- Brings the motor's power into a model car's gearbox, from a large spur gear outside to a 20-tooth gear inside.
- The inner gear is module 0.4, 20° pressure angle and 3 mm wide; its axis lies 7.4 mm away. Its middle plane is the datum.
- Bearings: 3 mm bore, 2 mm wide, inner rings 4.2 mm outside. One spans -4.4 to -2.4 mm, the other 6.9 to 8.9 mm.
- The spur gear, 3 mm bore, sits from 13.6 to 16.1 mm, and its hub from there to 18.9 mm. An M1.6 set screw in the hub, at 17.5 mm, must pass the torque.
- Peak torque 0.068 N m, with 7.3 N across the spur gear; about 8,300 rpm.
- Greased inside, open to dust outside; 300 a year.

The 7.4 mm centre distance asks for 2 × 7.4 / 0.4 - 20 = 17 teeth. Their root circle is 5.8 mm, well above the 3 mm shaft, so the gear is cut on the shaft itself.

The peak torque puts 0.068 / 0.0034 = 20 N on the teeth, about 56 MPa in bending. Tempered 42CrMo4, blackened, also gives the set screw a hard seat.

Between gear and outer bearing the shaft is 4 mm thick and ends at 6.85 mm; a like shoulder ends at -2.35 mm. Both leave 0.05 mm and bear only on the inner rings.

The spur gear overhangs the outer bearing by 7 mm, middle to middle, so 7.3 N bends the 3 mm shaft in that bearing at 51 / 2.65 = 19 MPa. A thicker shaft isn't needed.

A flat 0.25 mm deep under the hub keeps the set screw from slipping round. Both journals are turned in one set-up; the flat is milled and the gear hobbed.

The model, in CadQuery:

```python
"""Input shaft."""

from math import acos, cos, degrees, pi, radians, sin, tan
import cadquery as cq

LEAD_IN = 0.2
AXLE = 3
MODULE, PRESSURE_ANGLE, BACKLASH = 0.4, 20, 0.04
INPUT_TEETH = 17
GEAR_WIDTH = 3
GEAR_SHOULDER = 2.35
CASE_HALF = 5.5
CASE_BOSS = 10
SPUR_X = 13.6
SPUR_WIDTH = 2.5
SPUR_HUB = (9.8, 2.8)


def polar(radius, angle):
    return radius * cos(radians(angle)), radius * sin(radians(angle))


def gear(teeth, width):
    """An involute gear about z, centred on the origin, with a tooth on +x."""
    pitch = MODULE * teeth / 2
    base, tip, root = pitch * cos(radians(PRESSURE_ANGLE)), pitch + MODULE, pitch - 1.25 * MODULE

    def half(radius):
        roll = acos(base / max(radius, base))
        return degrees((pi * MODULE / 2 - BACKLASH) / 2 / pitch + tan(radians(PRESSURE_ANGLE)) - radians(PRESSURE_ANGLE) - tan(roll) + roll)

    outline = cq.Workplane("XY", origin=(0, 0, -width / 2)).moveTo(*polar(root, half(root) - 360 / teeth))
    for k in range(teeth):
        at = 360 * k / teeth
        outline = (
            outline.lineTo(*polar(root, at - half(root)))
            .threePointArc(polar(pitch, at - half(pitch)), polar(tip, at - half(tip)))
            .threePointArc(polar(tip, at), polar(tip, at + half(tip)))
            .threePointArc(polar(pitch, at + half(pitch)), polar(root, at + half(root)))
        )
    return outline.close().extrude(width)


SHAFT_END = 4.8  # from the gear's middle to the end of the short journal
INPUT_START, INPUT_SHOULDER, INPUT_END, SHAFT_FLAT = -SHAFT_END, GEAR_SHOULDER + CASE_BOSS - CASE_HALF, SPUR_X + SPUR_WIDTH + SPUR_HUB[1], 0.25


def make_input_shaft():
    r = AXLE / 2
    shaft = (
        cq.Workplane("XZ")
        .polyline([(0, INPUT_START), (r - LEAD_IN, INPUT_START), (r, INPUT_START + LEAD_IN), (r, -GEAR_SHOULDER), (2, -GEAR_SHOULDER), (2, INPUT_SHOULDER),
            (r, INPUT_SHOULDER), (r, INPUT_END - LEAD_IN), (r - LEAD_IN, INPUT_END), (0, INPUT_END)])
        .close()
        .revolve(360, (0, 0), (0, 1))
    )
    flat = cq.Workplane("XY", origin=(r - SHAFT_FLAT, 0, SPUR_X + SPUR_WIDTH)).box(
        2 - r + SHAFT_FLAT, 4, INPUT_END - SPUR_X - SPUR_WIDTH, centered=(False, True, False)
    )
    return shaft.union(gear(INPUT_TEETH, GEAR_WIDTH)).cut(flat)


result = make_input_shaft()
```
